- A decorative letter P, read from the front, for the left end of a desktop printer's bridge. A separate figure 1 sits on the right end.
- It sits on an upright ABS face 31 mm wide and 44 mm high. The face's upright edges are rounded to 3 mm, which leaves a flat 26.6 mm wide. The letter is centred in height, with its right edge at the flat's right edge.
- It carries no load, but rides up and down with the bridge and must not rattle.
- The carriage passes in front: stand out no more than 15 mm.
- Colour must contrast with the cream face behind.
- 200 a year, used indoors.

The letter should fill its face and be legible across a room, so it is 42 mm high and 31 mm wide, with heavy strokes: a 13 mm stem and a bowl 28 mm high. An 11 × 7 mm slot forms the eye of the P. At the left, 4.4 mm of the stem overhangs the flat, which still backs about four fifths of the letter.

Red ABS gives the contrast. Being the same plastic as the face, it can be fixed with solvent glue over most of its back, which leaves no screw to rattle or show.

At 8.5 mm thick it stands out clearly and keeps well inside the 15 mm limit. It is a plain extruded outline, printed on its back, so there is nothing to support. Since it carries nothing, two perimeters and 15% filling are enough and keep it light.

CAD program (FreeCAD, mm):

```python
"""Left ornament."""

import FreeCAD as App
import Part
from FreeCAD import Vector

ORNAMENT_T = 8.5
ORNAMENT_H = 42
ORNAMENT_W = 30

stem, bowl = 13, 28
bowl_x = ORNAMENT_W + 1 - bowl / 2
bowl_y = ORNAMENT_H - bowl / 2

outline = Part.makePolygon([
    Vector(bowl_x, ORNAMENT_H, 0),
    Vector(0, ORNAMENT_H, 0),
    Vector(0, 0, 0),
    Vector(stem, 0, 0),
    Vector(stem, ORNAMENT_H - bowl, 0),
    Vector(bowl_x, ORNAMENT_H - bowl, 0),
])
bowl_arc = Part.Arc(
    Vector(bowl_x, ORNAMENT_H - bowl, 0),
    Vector(bowl_x + bowl / 2, bowl_y, 0),
    Vector(bowl_x, ORNAMENT_H, 0),
).toShape()
profile = Part.Face(Part.Wire(outline.Edges + [bowl_arc]))
ornament = profile.extrude(Vector(0, 0, ORNAMENT_T))

# Upright slot, 11 long and 7 wide
r = 7 / 2
h = 11 / 2 - r
slot = Part.Wire([
    Part.LineSegment(Vector(bowl_x + r, bowl_y - h, 0), Vector(bowl_x + r, bowl_y + h, 0)).toShape(),
    Part.Arc(
        Vector(bowl_x + r, bowl_y + h, 0),
        Vector(bowl_x, bowl_y + h + r, 0),
        Vector(bowl_x - r, bowl_y + h, 0),
    ).toShape(),
    Part.LineSegment(Vector(bowl_x - r, bowl_y + h, 0), Vector(bowl_x - r, bowl_y - h, 0)).toShape(),
    Part.Arc(
        Vector(bowl_x - r, bowl_y - h, 0),
        Vector(bowl_x, bowl_y - h - r, 0),
        Vector(bowl_x + r, bowl_y - h, 0),
    ).toShape(),
])
ornament = ornament.cut(Part.Face(slot).extrude(Vector(0, 0, ORNAMENT_T)))

result = ornament
Part.show(result)
```
